Core of a splash-proof steering servo; 30,000 a year. Datum: plan centre, servo's bottom face z = 0; sizes in mm.
- Covers meet it at z 3.2 and 25, each on a 0.7 O-ring; 2 mm screws pass at x ±17.1, y ±7.4. Opening: 41 x 20.5.
- Motor 16 x 17 from below at x -10.1, face z 21, boss 5.4 x 1, locating hole 1.6 at 5.5 toward -x. Its 3.9 pinion ends at z 25.2 and meshes toward +x with a 15.3 wheel, 9 away, z 23.9 to 24.9.
- Above it, a 2 mm pin carries a 15 mm gear that rests at z 29.55 and hangs down to z 25.35, hollow 7.8 wide.
- Bush 3.5 x 2 at x -1.1, top z 23.8.
- Bearing 6 x 10 x 3 at x 9.9 from z 25.4: 140 N.
- Below it, potentiometer 11 square, top z 22, bush 4 x 2.5, 3 mm shaft through; clip screws at x 2.1, y ±3, seat z 16.8.
- Board top z 3.5; a 1 mm notch in each long edge, its round end at x 6.3, y ±7.3.
- Lead boot neck 6 x 2.9, +x end, on z 3.2.

Gears load from above and electrics from below, so one deck, 1.4 mm thick with its top at z 23.4, divides the piece. It is moulded in PA6-GF30, with walls drafted so that both halves of the tool draw.

The motor pocket is 16.2 mm at its seat and widens downward. A peg enters the motor's locating hole and fixes its angle. Over the pinion stands a hood with a 4.5 mm bore, open toward the wheel, and on it a post that holds the upper pin for 2.2 mm. Both are flat on that side, so the wheel can pass down, though not in a straight line: the post's flat overhangs the wheel's final place by 0.17 mm. The wheel comes down 0.25 mm toward +x, between post and spigot, and then moves across into mesh.

The bearing sits on a hollow spigot, 5.99 mm across, with the potentiometer's shaft inside. At 140 N its root sees about 20 MPa in bending. Three ribs tie it to the deck.

Below, four round-nosed ribs bite the potentiometer by 0.04 mm a side, and four ledges meet the board. The boot's notch is 0.3 mm smaller than its neck, to clamp it.

The model, in build123d:

```python
"""Middle case."""

import math
from build123d import *

CASE_LENGTH, CASE_WIDTH = 40.5, 20.2  # at the lower seam; fits the standard 41 x 20.5 opening
END_RADIUS, CORNER_RADIUS = 55, 2
LOWER_SEAM, UPPER_SEAM, SEAM_BREAK = 3.2, 25, 0.15
DRAFT = 0.5
SCREW_X = 17.1
SCREW_Y = 7.4
SCREW_CLEAR, SCREW_PILOT = 2.2, 1.7
LEAD_IN = 0.3
SEAL_LAND = 0.4
GROOVE_WIDTH = 0.95
GROOVE_DEPTH = 0.5
SCREW_LAND = 0.4  # between the groove and a screw's hole; the case's draft takes half of it at the upper seam
LIP_PLAY, LIP_WIDTH, LIP_HEIGHT, LIP_BREAK, REBATE_HEIGHT = 0.05, 0.8, 0.6, 0.15, 1  # a locating fit: the skirts spring over a tight lip
LIP_OUTSIDE = SEAL_LAND + GROOVE_WIDTH
LIP_INSIDE = LIP_OUTSIDE + LIP_WIDTH
SKIRT = LIP_OUTSIDE - LIP_PLAY
OUTPUT_X = 9.9
LAST_CENTRES, FIRST_CENTRES = 11, 9
MIDDLE_X = OUTPUT_X - LAST_CENTRES
MOTOR_X = MIDDLE_X - FIRST_CENTRES
STEP_EDGE = 0.3
STEP_BLEND = 0.2
MIDDLE_WALL, COLUMN, CHANNEL_SLOT = 1.3, 2.2, 2.3
DECK_Z, DECK_THICK = 23.4, 1.4
DECK_UNDER = DECK_Z - DECK_THICK
POCKET_PLAY, POCKET_WALL, POCKET_DRAFT, SEAT_WIDTH = 0.1, 0.9, 0.75, 1
WHEEL_BAY = (4.5, 16)  # the rim and its lips give way to gear 1: length, width
HOOD_RADIUS, HOOD_BORE, HOOD_FLAT, HOOD_CEILING, HOOD_Z = 3.45, 4.5, 1.3, 25.6, 26.8
TOWER_RADIUS, TOWER_FLAT, TOWER_Z = 2.2, 1.5, 29.55
SPIGOT_SHOULDER_D, SPIGOT_PLAY, DECK_RIB_THICK, DECK_RIB_HEIGHT = 6.8, 0.01, 1, 1.4
LEDGE_PITCH, LEDGE_Y, LEDGE_ROOT = 7.2, 5.9, 1.3
CRADLE_HEIGHT, CRADLE_CRUSH = 2.8, 0.04  # the round noses of four ribs bite the potentiometer's sides, so that it can't turn
MOTOR_PEG_D, MOTOR_PEG_RADIUS, MOTOR_PEG_GRIP = 1.5, 5.5, 0.8  # in the one hole of the motor's face: it sets the terminals' angle and polarity
BOARD_PEG_D, BOARD_PEG_X, BOARD_PEG_Y, BOARD_PEG_LENGTH = 0.9, OUTPUT_X - LEDGE_PITCH / 2, 7.3, 1.1  # on two ledges, in notches of the board
PIN_D = 2
TOWER_GRIP = 2.2
PIN_SOCKET = PIN_D  # in the bushes and the tower: a push fit on the pins' minus tolerance
BUSH_D = 3.5
BUSH_LENGTH = 2
BUSH_BOSS_D = 6
BUSH_PRESS = 0.03
BUSH_PROUD = 0.2
GEAR_1_Z = DECK_Z + 2 * BUSH_PROUD
OUTPUT_Z = 25.4
BEARING = (6, 10, 3)  # MR106ZZ, above and below: bore, outside, width; the lower one takes 140 N at stall, of a static rating of 215
MOTOR_D, MOTOR_LENGTH, MOTOR_Z, MOTOR_BOSS_D, MOTOR_BOSS_H = 16, 17, 21, 5.4, 1
POT_SIZE, POT_HEIGHT, POT_BUSH_D, POT_BUSH_H, POT_PLAY = 11, 4.5, 4, 2.5, 0.1
POT_SHAFT_D = 3
POT_SCREW_X = OUTPUT_X - 7.8
POT_SCREW_Y = 3
POT_BOSS_D = 4.4
CLIP_THICK = 0.4
CLIP_ARM = 5.2
CLIP_ANGLE = 10
CLIP_RADIUS = 2
CLIP_NOSE = CLIP_ARM * math.sin(math.radians(CLIP_ANGLE)) + (2 * CLIP_RADIUS + CLIP_THICK) * (1 - math.cos(math.radians(CLIP_ANGLE)))
CLIP_PRELOAD = 0.3  # the nose is drawn so far into the potentiometer
POT_BOSS_Z = DECK_UNDER - POT_HEIGHT + CLIP_PRELOAD - CLIP_NOSE
BOARD_Z = 2.7
BOARD_THICK = 0.8
BOARD_TOP = BOARD_Z + BOARD_THICK
RELIEF_NECK = (6, 2.9)
NECK_CORNER, RELIEF_SQUEEZE = 0.9, 0.3  # the round corners lead the neck into its notch, which clamps it on the cores
BASE = (Align.CENTER, Align.CENTER, Align.MIN)
HANG = (Align.CENTER, Align.CENTER, Align.MAX)
SCREW_PLACES = [(i * SCREW_X, j * SCREW_Y) for i in (-1, 1) for j in (-1, 1)]
POT_SCREW_PLACES = [(POT_SCREW_X, j * POT_SCREW_Y) for j in (-1, 1)]


def level(z):
    return Plane.XY.offset(z)


def drafted(height, angle=DRAFT):
    return height * math.tan(math.radians(angle))


TOP_INSET = drafted(UPPER_SEAM - LOWER_SEAM)


def turned(outline):
    """A solid of revolution about z through (diameter, z) points."""
    with BuildPart() as solid:
        with BuildSketch(Plane.XZ):
            Polygon(*[(d / 2, z) for d, z in outline], align=None)
        revolve(axis=Axis.Z)
    return solid.part


def socket(d, mouth, floor):
    """A blind round hole with a lead-in at its mouth."""
    way = math.copysign(1, floor - mouth)
    return turned([(0, mouth), (d + 2 * LEAD_IN, mouth), (d, mouth + way * LEAD_IN), (d, floor), (0, floor)])


def peg(d, root, end):
    """A round peg with a lead-in at its end."""
    way, lead = math.copysign(1, end - root), min(LEAD_IN, d / 5)
    return turned([(0, root), (d, root), (d, end - way * lead), (d - 2 * lead, end), (0, end)])


def arched_plan(z, left, right, width, radius, corner):
    """Straight sides between two arched ends, with round corners."""
    y = width / 2
    sag = radius - math.sqrt(radius**2 - y**2)
    with BuildSketch(level(z)) as plan:
        with BuildLine():
            ThreePointArc((right - sag, -y), (right, 0), (right - sag, y))
            Line((right - sag, y), (left + sag, y))
            ThreePointArc((left + sag, y), (left, 0), (left + sag, -y))
            Line((left + sag, -y), (right - sag, -y))
        make_face()
        fillet(plan.vertices(), corner)
    return plan.sketch


def case_plan(inset, z, nose=0.0):
    """The outline of the case at height z; nose draws the motor end in."""
    end = CASE_LENGTH / 2 - inset
    return arched_plan(z, nose - end, end, CASE_WIDTH - 2 * inset, END_RADIUS - inset, max(CORNER_RADIUS - inset, 0.3) + nose / 2)


def corner_blocks(radius, z):
    """The four corners, each out to that radius round its screw."""
    with BuildSketch(level(z)) as plan:
        with GridLocations(2 * (SCREW_X - radius) + 10, 2 * (SCREW_Y - radius) + 10, 2, 2):
            RectangleRounded(10, 10, radius)
    return plan.sketch


def band(outer, inner, z):
    return case_plan(outer, z) - case_plan(inner, z)


def seal_groove(inset, z):
    """The groove for a seam's O-ring, which narrows where it passes the screws."""
    with BuildPart() as groove:
        extrude(band(inset + SEAL_LAND, inset + LIP_OUTSIDE, z), -GROOVE_DEPTH)
        with Locations(*[(x, y, z) for x, y in SCREW_PLACES]):
            Cylinder(SCREW_CLEAR / 2 + SCREW_LAND - inset, GROOVE_DEPTH, align=HANG, mode=Mode.SUBTRACT)
    return groove.part


def lips(inset, z):
    """The locating lips of a seam, between the screw corners, with lead-ins."""
    with BuildPart() as lip:
        extrude(band(inset + LIP_OUTSIDE, inset + LIP_INSIDE, z), LIP_HEIGHT)
        chamfer(lip.edges().group_by(Axis.Z)[-1], LIP_BREAK)
        extrude(corner_blocks(COLUMN + LIP_PLAY, z), LIP_HEIGHT, mode=Mode.SUBTRACT)
    return lip.part


def middle_block():
    with BuildPart() as block:
        extrude(case_plan(0, LOWER_SEAM), UPPER_SEAM - LOWER_SEAM, taper=DRAFT)
    return block.part


def hood_room():
    """The way of the motor pinion through the deck and into its hood, which is open toward gear 1"""
    with BuildPart() as room:
        with Locations((MOTOR_X, 0, MOTOR_Z)):
            Cylinder(HOOD_BORE / 2, HOOD_CEILING - MOTOR_Z, align=BASE)
            Box(TOWER_FLAT, HOOD_BORE, HOOD_CEILING - MOTOR_Z, align=(Align.MIN, Align.CENTER, Align.MIN))
        with Locations((MOTOR_X + TOWER_FLAT, 0, DECK_Z)):
            Box(HOOD_BORE, HOOD_BORE, HOOD_Z - DECK_Z, align=(Align.MIN, Align.CENTER, Align.MIN), mode=Mode.SUBTRACT)
    return room.part


def tower():
    """The hood over the motor pinion, with the post that carries gear 2; both are flat toward gear 1"""
    with BuildPart() as post:
        for radius, flat, foot, top in ((HOOD_RADIUS, HOOD_FLAT, DECK_Z, HOOD_Z), (TOWER_RADIUS, TOWER_FLAT, HOOD_CEILING, TOWER_Z)):
            with Locations((MOTOR_X, 0, foot)):
                Cone(radius, radius - drafted(top - foot, 2), top - foot, align=BASE)
            if top == HOOD_Z:
                fillet(post.edges().group_by(Axis.Z)[-1], STEP_EDGE)
            with BuildSketch(Plane.XZ):
                x = MOTOR_X + flat
                Polygon((x, DECK_Z), (MIDDLE_X, DECK_Z), (MIDDLE_X, TOWER_Z), (x - drafted(TOWER_Z - HOOD_Z), TOWER_Z), (x, HOOD_Z), align=None)
            extrude(amount=HOOD_RADIUS, both=True, mode=Mode.SUBTRACT)
    return post.part


def bearing_spigot():
    """It carries the lower bearing's inner ring; its shoulder is flat where gear 1 passes"""
    spigot, top = BEARING[0] - SPIGOT_PLAY, OUTPUT_Z + BEARING[2] - 0.1
    with BuildPart() as boss:
        add(turned([(0, DECK_Z), (SPIGOT_SHOULDER_D + 2 * STEP_BLEND, DECK_Z), (SPIGOT_SHOULDER_D, DECK_Z + STEP_BLEND), (SPIGOT_SHOULDER_D, OUTPUT_Z), (0, OUTPUT_Z)]))
        with Locations((-BEARING[0] / 2 - 0.02, 0, DECK_Z)):
            Box(1, SPIGOT_SHOULDER_D, OUTPUT_Z - DECK_Z, align=(Align.MAX, Align.CENTER, Align.MIN), mode=Mode.SUBTRACT)
        add(peg(spigot, OUTPUT_Z, top))
        with Locations((0, 0, DECK_Z)), PolarLocations(SPIGOT_SHOULDER_D / 2 - 0.5, 3, -90, 270):
            Box(5.5, DECK_RIB_THICK, DECK_RIB_HEIGHT, align=(Align.MIN, Align.CENTER, Align.MIN))
    return boss.part


def cradle():
    """Four ribs with round noses and lead-ins, which grip the potentiometer's sides"""
    nose = POT_SIZE / 2 - CRADLE_CRUSH + DECK_RIB_THICK / 2
    with BuildPart() as ribs:
        with BuildSketch(level(DECK_UNDER)), GridLocations(LEDGE_PITCH, 2 * nose + 1, 2, 2):
            SlotCenterToCenter(1, DECK_RIB_THICK, rotation=90)
        extrude(amount=-CRADLE_HEIGHT)
        chamfer(ribs.edges().group_by(Axis.Z)[0], LEAD_IN)
    return ribs.part


def round_topped(width, height, corner, x):
    """The section of the strain relief's neck, and of its notch; it stands on z = 0."""
    with BuildSketch(Plane.YZ.offset(x)) as section:
        Rectangle(width, height, align=(Align.CENTER, Align.MIN))
        fillet(section.vertices().group_by(Axis.Y)[-1], corner)
    return section.sketch


def electronics_bay():
    """The room under the deck, beside the motor pocket"""
    with BuildPart() as bay:
        with BuildSketch(level(LOWER_SEAM)) as plan:
            add(case_plan(MIDDLE_WALL, 0) - corner_blocks(COLUMN, 0))
            with Locations((MOTOR_X, 0)):
                Circle(MOTOR_D / 2 + POCKET_PLAY + drafted(MOTOR_LENGTH, POCKET_DRAFT) + POCKET_WALL, mode=Mode.SUBTRACT)
                Rectangle(CASE_LENGTH, CASE_LENGTH, align=(Align.MAX, Align.CENTER), mode=Mode.SUBTRACT)
            fillet(plan.vertices().group_by(Axis.X)[0], 0.8)
        extrude(amount=DECK_UNDER - LOWER_SEAM, taper=DRAFT)
    return bay.part


pocket, spigot_top = MOTOR_D / 2 + POCKET_PLAY, OUTPUT_Z + BEARING[2] - 0.1
with BuildPart() as case:
    add(middle_block())
    chamfer(case.edges().group_by(Axis.Z)[0], SEAM_BREAK)
    # gear side: tray, seal groove, lips, tower, bush boss and bearing spigot
    extrude(case_plan(TOP_INSET + LIP_INSIDE, DECK_Z) - corner_blocks(COLUMN + LIP_PLAY, DECK_Z), UPPER_SEAM - DECK_Z, mode=Mode.SUBTRACT)
    add(seal_groove(TOP_INSET, UPPER_SEAM), mode=Mode.SUBTRACT)
    add(lips(TOP_INSET, UPPER_SEAM))
    with Locations((MIDDLE_X, 0, UPPER_SEAM)):
        Box(*WHEEL_BAY, UPPER_SEAM - DECK_Z, align=HANG, mode=Mode.SUBTRACT)
        Box(WHEEL_BAY[0], CASE_WIDTH, LIP_HEIGHT, align=BASE, mode=Mode.SUBTRACT)
    add(tower())
    with Locations((MIDDLE_X, 0, DECK_Z)):
        Cylinder(BUSH_BOSS_D / 2, BUSH_PROUD, align=BASE)
    with Locations((OUTPUT_X, 0)):
        add(bearing_spigot())
    # underside: motor pocket with its seat and peg, the bay, and the rebate for the cover's lips
    with Locations((MOTOR_X, 0, MOTOR_Z)):
        Cone(pocket + drafted(MOTOR_Z - LOWER_SEAM, POCKET_DRAFT), pocket, MOTOR_Z - LOWER_SEAM, align=HANG, mode=Mode.SUBTRACT)
    with BuildSketch(level(MOTOR_Z)), Locations((MOTOR_X, 0)):
        Circle(pocket - SEAT_WIDTH)
        Circle(MOTOR_BOSS_D / 2 + SEAT_WIDTH, mode=Mode.SUBTRACT)
    extrude(amount=DECK_UNDER - MOTOR_Z, mode=Mode.SUBTRACT)
    with Locations((MOTOR_X - MOTOR_PEG_RADIUS, 0)):
        add(peg(MOTOR_PEG_D, DECK_UNDER, MOTOR_Z - MOTOR_PEG_GRIP))
    add(electronics_bay(), mode=Mode.SUBTRACT)
    extrude(case_plan(SKIRT, LOWER_SEAM) - corner_blocks(COLUMN, LOWER_SEAM), REBATE_HEIGHT, mode=Mode.SUBTRACT)
    with Locations((MIDDLE_X, 0, MOTOR_Z)):
        Cylinder(BUSH_BOSS_D / 2, DECK_UNDER - MOTOR_Z, align=BASE)
    # ledges and pegs for the board, cradle and screw bosses for the potentiometer
    with BuildSketch(level(DECK_UNDER)), Locations((OUTPUT_X, 0)), GridLocations(LEDGE_PITCH, 2 * LEDGE_Y + 3.2, 2, 2):
        Rectangle(LEDGE_ROOT, 3.2)
    extrude(amount=BOARD_TOP - DECK_UNDER, taper=DRAFT)
    extrude(band(SKIRT, LIP_INSIDE + LIP_PLAY, LOWER_SEAM) - corner_blocks(COLUMN, LOWER_SEAM), REBATE_HEIGHT, mode=Mode.SUBTRACT)
    with Locations((BOARD_PEG_X, 0)), GridLocations(0, 2 * BOARD_PEG_Y, 1, 2):
        add(peg(BOARD_PEG_D, BOARD_TOP, BOARD_TOP - BOARD_PEG_LENGTH))
    with Locations((OUTPUT_X, 0)):
        add(cradle())
    with BuildSketch(level(DECK_UNDER)), Locations(*POT_SCREW_PLACES):
        Circle(POT_BOSS_D / 2)
    extrude(amount=POT_BOSS_Z - DECK_UNDER, taper=DRAFT)
    # holes
    add(hood_room(), mode=Mode.SUBTRACT)
    with Locations((MOTOR_X, 0)):
        add(socket(MOTOR_BOSS_D, MOTOR_Z, MOTOR_Z + MOTOR_BOSS_H + 0.1), mode=Mode.SUBTRACT)  # a push fit, which centres the pinion
        add(turned([(0, TOWER_Z), (PIN_D + 0.2, TOWER_Z), (PIN_SOCKET, TOWER_Z - LEAD_IN), (PIN_SOCKET, TOWER_Z - TOWER_GRIP), (0, TOWER_Z - TOWER_GRIP)]), mode=Mode.SUBTRACT)
    with Locations((MIDDLE_X, 0)):
        add(socket(BUSH_D - BUSH_PRESS, DECK_Z + BUSH_PROUD, GEAR_1_Z - BUSH_LENGTH), mode=Mode.SUBTRACT)
    with Locations((OUTPUT_X, 0)):
        add(socket(POT_BUSH_D + POT_PLAY, DECK_UNDER, DECK_UNDER + POT_BUSH_H + 0.1), mode=Mode.SUBTRACT)
    with Locations((OUTPUT_X, 0, spigot_top)):
        Cone(POT_SHAFT_D / 2 + 0.15, POT_SHAFT_D / 2 + 0.1, spigot_top - DECK_UNDER, align=HANG, mode=Mode.SUBTRACT)
    with Locations(*POT_SCREW_PLACES):
        add(socket(SCREW_PILOT, POT_BOSS_Z, DECK_Z), mode=Mode.SUBTRACT)
    for x, y in SCREW_PLACES:  # screw channels, open toward the inside
        with Locations((x, y, LOWER_SEAM)):
            Cone(SCREW_CLEAR / 2 + TOP_INSET, SCREW_CLEAR / 2, UPPER_SEAM - LOWER_SEAM, align=BASE, mode=Mode.SUBTRACT)
        with BuildSketch(level(LOWER_SEAM)), Locations(Location((x, y), math.degrees(math.atan2(-y, (MOTOR_X if x < 0 else OUTPUT_X) - x)))):
            Rectangle(COLUMN + 1, CHANNEL_SLOT, align=(Align.MIN, Align.CENTER))
        extrude(amount=MOTOR_Z - 1 - LOWER_SEAM, taper=DRAFT, mode=Mode.SUBTRACT)
    notch = round_topped(*(size - RELIEF_SQUEEZE for size in (*RELIEF_NECK, NECK_CORNER)), CASE_LENGTH / 2)  # for the strain relief
    extrude(Pos(0, 0, LOWER_SEAM) * notch, LIP_INSIDE, both=True, mode=Mode.SUBTRACT)

result = case.part
```
